Two fingers, driven by one worm, hold a round canister under a quadcopter. Design the body that carries them. Datum: the aircraft's belly at the rotors' middle; x left, y aft, depth downward, in mm.
- Belly: M3 threads at (±7, ±24.5); window 20 × 30.
- Fingers: hubs 14.6 long, centred at y −7.5, on 6 mm axles at x ±28, depth 37. Stop pins, the same axles, at x ±12, depth 16.5. Hexagon heads, 8 × 1.5, at the rear; M4 button-head screws at the front. For assembly a pin through a 2.2 mm hole in the rear wall times each finger, 10 mm from its pivot toward the stop pin.
- Worm: axis at (0, −7.5); thread 18.5 across, depth 32 to 42; journal 7.95; hangs by a 14 mm ring at depth 22.
- Servo, output down on the worm, collar ending at depth 18.5: body 22.8 × 12.2, from depth 14.5 to 8.2 above the belly; ears 32.3 long, underside at depth 10.2, holes at y −16.1 and 11.7. Its lead, three 1.1 mm wires, leaves at the rear.
- Canister: 50 to 60 across, axis along y, kept level, 37 N. Worm: 340 N down.
- 5,000 a year.

The fingers hang between two walls 15 mm apart, which leaves their hubs 0.2 mm at each end. The worm's thread is wider than that, so it turns in a hollow in each wall. One moulding in PA6-GF30 keeps pivots, worm and servo in line.

The worm's 340 N decides the middle. A shelf joins the walls, and the ring bears on it with 340 / 104 = 3.3 MPa. Its bore is reamed to 8 mm after moulding, because the journal needs a true fit.

The servo drops into a well from above, onto a peg at its front ear and a screw at the rear one. Its upper end stands in the belly's window, which saves height.

The walls are 2.6 mm thick, but 1.4 mm where a raised bridge covers the worm's hollow, with a strut to each pivot and two prongs reaching below the pivots. Prongs front and rear keep a canister level that is gripped at its middle. Raised bars and ribs stiffen the front. Hexagon pockets at the rear keep the axles from turning.

The cavity forms the well, the core the gap between the walls, and a slide each wall's outside.

The model, in CadQuery:

```python
"""Holder housing. x is the aircraft's left, y aft, z up from the top of its arms: the belly lies at z = -10."""

import math
import cadquery as cq

SIDES = (1, -1)
M3_CLEAR, M2_CLEAR, PILOT = 3.2, 2.4, 1.7
PLAY, DRAFT = 0.15, 0.6  # on each side of what a moulding slides over; the usual draft in degrees; short edges and the holes for axles and screws have none
ARM_T = 7
PLATE_T = 3
FLOOR_Z = -ARM_T
BELLY_Z = FLOOR_Z - PLATE_T
MODULE = 1.25
WHEEL_TEETH = 32
WORM_D = 16
WORM_TIP = WORM_D + 2 * MODULE
PIVOT_X, PIVOT_Z = (WORM_D + MODULE * WHEEL_TEETH) / 2, -47
HOLDER_GAP = 15
WALL_T = 2.6
FLANGE_T = 2.8
FLANGE_END = (12, 29)
AXLE_D = 6
AXLE_HEAD = 8
AXLE_HEAD_T = 1.5
HOLDER_SCREWS = [(7, -24.5), (-7, -24.5), (7, 24.5), (-7, 24.5)]
STRUT_L, STRUT_ANGLE, STRUT_W, RELIEF_H = 26, 128, 12, 1.5  # from the pivot to the steel pin that stops the finger
TIMING_R, TIMING_D = 10, 2.2  # a pin through wall and finger times it while it goes into mesh
FORK_IN, FORK_OUT, FORK_Z, FORK_STEP = 5, 11, -62, (2, 4)
WORM_Y = -HOLDER_GAP / 2
SHELF_Z = (6, 15)
SHELF_W = 14.4
SHELF_T = 2.9
SHELF_BOSS = 11.6
SHELF_BORE = 8
WORM_TOP = 18
SERVO_L = 22.8
SERVO_W = 12.2
SERVO_NEAR = 6.1
SERVO_EARS = 32.3
SERVO_EAR_AT = 4.3
SERVO_EAR_T = 2.5
SERVO_MIDDLE, SERVO_HOLES, SERVO_PLAY, SERVO_GAP, SERVO_WIRE = SERVO_NEAR - SERVO_L / 2, 27.8, 0.3, 0.5, 1.1
SERVO_COLLAR = 4
SERVO_COVER = (6.6, 5.6)
SERVO_PILOT_L = 8
WELL_WALL = 1.4
KEEL_W = 4.4
SERVO_Z = PIVOT_Z + WORM_TOP + SERVO_GAP
SERVO_SEAT_Z = SERVO_Z + SERVO_COLLAR + SERVO_EAR_AT


def sin(degrees):
    return math.sin(math.radians(degrees))


def cos(degrees):
    return math.cos(math.radians(degrees))


def tan(degrees):
    return math.tan(math.radians(degrees))


def pair(x, y):
    return [(x, y), (-x, y)]


def both_sides(half):
    """An outline from its left half."""
    return half + [(-x, *rest) for x, *rest in reversed(half) if x]


def outline(plane, corners):
    """A closed wire on the plane through (x, y) or (x, y, corner radius)."""
    points, bends = [cq.Vector(c[0], c[1]) for c in corners], []
    for k, (here, corner) in enumerate(zip(points, corners)):
        bend = [here]
        if len(corner) > 2:
            back, on = (points[k - 1] - here).normalized(), (points[(k + 1) % len(points)] - here).normalized()
            radius, half = corner[2], back.getAngle(on) / 2
            run = radius / math.tan(half)
            bend = [here + back * run, here + (back + on).normalized() * (radius / math.sin(half) - radius), here + on * run]
        bends.append([(p.x, p.y) for p in bend])
    wire = cq.Workplane(plane).moveTo(*bends[-1][-1])
    for start, *arc in bends:
        wire = wire.lineTo(*start)
        if arc:
            wire = wire.threePointArc(*arc)
    return wire.close()


def level(z):
    return cq.Plane.named("XY", origin=(0, 0, z))


def athwart(y):
    """The front view's plane at y: sketches on it are (x, z), and extrude forward."""
    return cq.Plane.named("XZ", origin=(0, y, 0))


SERVO_SCREWS = [(0, WORM_Y - SERVO_MIDDLE + side * SERVO_HOLES / 2) for side in SIDES]


def on_strut(along):
    """A place on the left strut, that far from its pivot, in the frame's x and z."""
    return PIVOT_X + along * cos(STRUT_ANGLE), PIVOT_Z + along * sin(STRUT_ANGLE)


PIVOTS, STOP_PINS = pair(*on_strut(0)), pair(*on_strut(STRUT_L))


def strut_slots(plane, start, end, width):
    """A slot along each strut, its round ends centred that far from the pivot."""
    slots = cq.Workplane(plane)
    for (x, z), angle in zip(pair(*on_strut((start + end) / 2)), (STRUT_ANGLE, -STRUT_ANGLE)):
        slots = slots.moveTo(x, z).slot2D(end - start + width, width, angle)
    return slots


def holder_gap():
    """What the core forms from below: the room between the walls, and the worm's way up between the prongs."""
    low, high = FORK_Z - 1, BELLY_Z - FLANGE_T
    section = [(WORM_Y + side * (HOLDER_GAP / 2 + (PIVOT_Z - z) * tan(DRAFT)), z) for side, z in ((1, low), (1, high), (-1, high), (-1, low))]
    worm_way = cq.Workplane(level(low)).moveTo(0, WORM_Y).circle(WORM_TIP / 2 + 0.7).extrude(PIVOT_Z + SHELF_Z[0] - low, taper=DRAFT)
    return outline("YZ", section).extrude(2 * PIVOT_X, both=True).union(worm_way)


def servo_well():
    """What the cavity forms from above: the shaft down to the worm's shelf, the servo's pocket, its ears' seats and the slot by which its lead leaves aft"""
    y, width, top = WORM_Y - SERVO_MIDDLE, SERVO_W + 2 * SERVO_PLAY + 0.3, level(BELLY_Z)
    well = cq.Workplane(top).moveTo(0, WORM_Y).rect(SHELF_W + 0.3, HOLDER_GAP + 0.2).extrude(PIVOT_Z + SHELF_Z[1] - BELLY_Z, taper=DRAFT)
    for middle, across, length, depth in (
        (y, width, SERVO_EARS + 1.6, SERVO_SEAT_Z - BELLY_Z),
        (y, width, SERVO_L + 2 * SERVO_PLAY + 0.3, SERVO_Z + SERVO_COLLAR - SERVO_PLAY - BELLY_Z),
        (FLANGE_END[1] / 2 + 1, 4 * SERVO_WIRE + 0.5, FLANGE_END[1], -FLANGE_T - 0.5),
    ):
        well = well.union(cq.Workplane(top).moveTo(0, middle).rect(across, length).extrude(depth, taper=DRAFT))
    cover = cq.Workplane(top).moveTo(0, WORM_Y + SERVO_COVER[0]).circle(SERVO_COVER[1] / 2 + SERVO_PLAY + 0.2).extrude(SERVO_Z - SERVO_PLAY - BELLY_Z, taper=DRAFT)
    pilot = cq.Workplane(level(SERVO_SEAT_Z)).moveTo(*SERVO_SCREWS[0]).circle(PILOT / 2).extrude(-SERVO_PILOT_L)
    return well.union(cover).union(pilot)


top, boss, front, (end_x, end_y) = BELLY_Z - FLANGE_T, STRUT_W / 2, -HOLDER_GAP - WALL_T, FLANGE_END
(step_x, step_z), (pin_x, pin_z), (floor, deck) = FORK_STEP, STOP_PINS[0], (PIVOT_Z + z for z in SHELF_Z)
prong = [(FORK_OUT, FORK_Z, 1.5), (FORK_IN + step_x, FORK_Z, 1.5), (FORK_IN + step_x, FORK_Z + step_z), (FORK_IN, FORK_Z + step_z, 1)]
half, face, rear, screw_y = pin_x + boss, athwart(front), athwart(WALL_T), HOLDER_SCREWS[-1][1]
drops = [[(x + u, z + v, radius) for u, v, radius in both_sides([(0, -8, 2), (8, 0, 5.5), (0, 8, 5.5)])] for x, z in PIVOTS]
well, well_floor = SERVO_W / 2 + SERVO_PLAY + WELL_WALL, SERVO_Z + SERVO_COLLAR - SERVO_PLAY - WELL_WALL

# a fork and two struts
wall = (
    outline(face, both_sides([(half, top + 1), (half, pin_z - 2), (FORK_OUT, pin_z - 2), *prong, (FORK_IN, PIVOT_Z, 4)]))
    .extrude(-WALL_T - 1)
    .union(strut_slots(face, 0, STRUT_L, STRUT_W).extrude(-WALL_T - 1))
    .edges("|Y")
    .filter(lambda e: abs(abs(e.Center().x) - FORK_OUT) < 0.01 and e.Center().z > PIVOT_Z)
    .fillet(3.5)
)

# the flange's underside has draft both ways
housing = (
    outline("YZ", [(-end_y, BELLY_Z), (end_y, BELLY_Z), *[(y, top + (abs(y) - screw_y) * tan(DRAFT)) for y in (end_y, 0, -end_y)]])
    .extrude(half + 2, both=True)
    .intersect(
        outline(level(BELLY_Z), both_sides([(end_x, -end_y, 3), (half + 2, 0.4 - HOLDER_GAP), (half + 2, -0.4), (end_x, end_y, 3)]))
        .extrude(-2 * FLANGE_T)
    )
)
housing = housing.union(wall)
for drop in drops:
    housing = housing.union(outline(face, drop).extrude(-WALL_T - 1))

# the rear fork keeps the load level, and has webs behind the fingers
housing = housing.union(wall.translate((0, HOLDER_GAP + WALL_T - 1, 0)))
for side in SIDES:
    web = [(side * x, z) for x, z in ((FORK_OUT, pin_z), (PIVOT_X, PIVOT_Z), (PIVOT_X, PIVOT_Z - boss), (FORK_OUT, PIVOT_Z - boss))]
    housing = housing.union(outline(rear, web).extrude(WALL_T + 1))

for plane, way in ((face, 1), (rear, -1)):  # a bridge covers the worm
    bridge = cq.Workplane(plane).moveTo(0, (floor + 2 + PIVOT_Z) / 2).rect(2 * FORK_IN + 2, floor + 2 - PIVOT_Z)
    housing = housing.union(bridge.extrude(way * (RELIEF_H - 0.4), taper=10))

# the prongs run up the front as raised bars, a rib lies along each strut, and a drop-shaped boss guards each pivot's screw
bar_x = pin_x - 4.5
slope = (boss - 3) / (FORK_OUT - bar_x)
outer_bar = [*prong[:2], (FORK_IN + step_x, pin_z - boss + slope * (FORK_OUT - FORK_IN - step_x)), (FORK_OUT, pin_z - boss)]
inner_bar = [prong[3], (FORK_IN, pin_z + 4), (bar_x, pin_z + 4), (bar_x, FORK_Z + step_z)]
for side in SIDES:
    for bar in (outer_bar, inner_bar):
        housing = housing.union(outline(face, [(side * x, *rest) for x, *rest in bar]).extrude(RELIEF_H, taper=5))
housing = housing.union(strut_slots(face, boss, STRUT_L - 2 - boss, boss).extrude(RELIEF_H - 0.2, taper=40))
for drop in drops:
    housing = housing.union(outline(face, drop).extrude(RELIEF_H, taper=5))
housing = housing.cut(cq.Workplane(face).pushPoints(PIVOTS).circle(AXLE_HEAD / 2 + PLAY).extrude(RELIEF_H))

# round the axles' heads
housing = housing.union(cq.Workplane(rear).pushPoints(PIVOTS + STOP_PINS).circle(boss - 0.1).extrude(-AXLE_HEAD_T, taper=5))

# the servo's well, on a keel that takes its screw
housing = housing.union(
    outline(rear, both_sides([(well, top + 1), (well, well_floor, 1)]))
    .extrude(WALL_T - SERVO_SCREWS[0][1] + PILOT / 2, taper=DRAFT)
)
housing = housing.union(
    outline(rear, both_sides([(KEEL_W / 2, SERVO_SEAT_Z + 1), (KEEL_W / 2, SERVO_SEAT_Z - SERVO_PILOT_L - WELL_WALL, 1.5)]))
    .extrude(WALL_T - SERVO_SCREWS[0][1] - KEEL_W / 2, taper=DRAFT)
)
housing = housing.cut(holder_gap())

# the worm's shelf
housing = housing.union(cq.Workplane(level(deck)).moveTo(0, WORM_Y).rect(SHELF_W, HOLDER_GAP).extrude(-SHELF_T))
housing = housing.union(cq.Workplane(level(deck)).moveTo(0, WORM_Y).circle(SHELF_BOSS / 2).extrude(floor - deck, taper=DRAFT))
housing = housing.cut(servo_well())
housing = housing.cut(cq.Workplane(level(floor)).moveTo(0, WORM_Y).circle(SHELF_BORE / 2).extrude(deck - floor))
housing = housing.cut(cq.Workplane(obj=cq.Solid.makeCone(SHELF_BORE / 2 + 0.4, SHELF_BORE / 2, 0.4, cq.Vector(0, WORM_Y, floor))))

# a peg for the servo's front ear
peg = cq.Solid.makeCone(M2_CLEAR / 2 - PLAY, M2_CLEAR / 2 - 2 * PLAY, SERVO_EAR_T, cq.Vector(*SERVO_SCREWS[1], SERVO_SEAT_Z))
housing = housing.union(cq.Workplane(obj=peg))

head_r = (AXLE_HEAD / 2 + 0.1) / cos(30)
for x, z in PIVOTS + STOP_PINS:
    hexagon = [(x + head_r * cos(angle), z + head_r * sin(angle)) for angle in range(30, 390, 60)]
    housing = housing.cut(outline(rear, hexagon).extrude(-AXLE_HEAD_T))
housing = housing.cut(cq.Workplane(rear).pushPoints(pair(*on_strut(TIMING_R))).circle(TIMING_D / 2).extrude(WALL_T + 1))
housing = housing.cut(cq.Workplane(rear).pushPoints(PIVOTS + STOP_PINS).circle(AXLE_D / 2 + 0.1).extrude(WALL_T - front))
for x, z in PIVOTS + STOP_PINS:
    lead_in = cq.Solid.makeCone(AXLE_D / 2 + 0.4, AXLE_D / 2 + 0.1, 0.3, cq.Vector(x, WALL_T, z), cq.Vector(0, -1, 0))
    housing = housing.cut(cq.Workplane(obj=lead_in))
housing = housing.cut(cq.Workplane(level(BELLY_Z)).pushPoints(HOLDER_SCREWS).circle(M3_CLEAR / 2 + 0.1).extrude(-FLANGE_T - 1))

result = housing
```
